- Joins a robot joint's reducer to the next link of the arm. Heights are from the mouth of that link's socket, positive towards the reducer.
- Reducer: output ring 85 across, face at height 1, sixteen M4 threads on a 77 circle.
- A rubber seal sits round that ring from height 7 to 11, and needs a shoulder to lean on.
- Link: socket of 100 bore, 13.5 deep. Eight radial M4 screws enter 5.5 below its mouth, one of them 10° off the even pitch. A rubber band, seated on 110, covers them and reaches up to height 1.5.
- The joint's fixed housing begins at height 2, with a bore of 110 round the reducer's ring and the seal.
- A cable tube, 18 across, is glued in on the axis.
- Carries 150 N m at peak, both ways. 60 a year.

Both neighbours are round and must run true to each other, so this is a turned part, in 6061 aluminium.

A recess of 85.04 centres it on the reducer's ring, and a spigot of 99.96 centres it in the link. Between them is a 4 mm floor with sixteen 4.5 mm holes. At 150 N m each of those screws carries 150 / 0.0385 / 16 = 243 N, and each of the eight radial ones 375 N. The radial screws need thread, so the spigot's wall is 7 mm thick, tapped M4, with one hole 10° off like the socket's.

The recess's rim, 3 mm thick, runs up to height 7 and backs the seal. A collar of 110, 1.5 high, carries the band's upper edge and still clears the housing by 0.5. The centre hole is 18.15, which leaves room for glue. Holes are drilled in a jig after turning.

The model, in CadQuery:

```python
"""Large output flange."""

import cadquery as cq

COLLAR = 1.5
FIT = 0.04
CABLE_TUBE_GAP = 0.15
V_RING = 4
SPLINE_Z = 1
KEY_SHIFT = 10

port_d, socket, spigot, band = 112, 100, 13, 10.5
spoke_count, spoke_m = 8, 4
gear_h, brim, race_h, spline_d = 34, 3.3, 20.7, 85  # hat-type strain wave unit, size 25
out_pcd, out_clear, out_holes, out_floor = 77, 4.5, (16, 11.25), 3
tube_d = 18

recess, seat = (spline_d + FIT) / 2, (tube_d + CABLE_TUBE_GAP) / 2
rim = SPLINE_Z + gear_h - brim - race_h - V_RING
wall = (socket - spline_d) / 2 - 0.5
inner, outer = socket / 2 - wall, (socket - FIT) / 2
collar_r, lip_r = port_d / 2 - 1, spline_d / 2 + 3

# From the end of the hollow spigot to the rim of its collar, then the lip, the recess and the floor
profile = [
    (inner, -spigot + 0.5), (inner + 0.5, -spigot),
    (outer - 0.6, -spigot), (outer, -spigot + 0.6),
    (outer, 0), (collar_r, 0), (collar_r, COLLAR), (lip_r, COLLAR),
    (lip_r, rim - 0.3), (lip_r - 0.3, rim),
    (recess + 0.5, rim), (recess, rim - 0.5),
    (recess, SPLINE_Z), (seat, SPLINE_Z),
    (seat, -out_floor + 0.3), (seat + 0.3, -out_floor),
    (inner, -out_floor),
]
body = cq.Workplane("XZ").polyline(profile).close().revolve(360, (0, 0, 0), (0, 1, 0))

bolt_holes = (
    cq.Workplane("XY", origin=(0, 0, -out_floor))
    .polarArray(out_pcd / 2, out_holes[1], 360, out_holes[0])
    .circle(out_clear / 2)
    .extrude(SPLINE_Z + out_floor)
)
body = body.cut(bolt_holes)

# The radial screws under the band of the socket. They fit one way only, which marks the joint's zero.
spoke = (
    cq.Workplane("YZ", origin=(socket / 2, 0, -band / 2 - 0.25))
    .circle(spoke_m / 2)
    .extrude(-(wall + 0.5))
)
for k in range(spoke_count):
    angle = (k + 0.5) * 360 / spoke_count + KEY_SHIFT * (k == 0)
    body = body.cut(spoke.rotate((0, 0, 0), (0, 0, 1), angle))

result = body
```
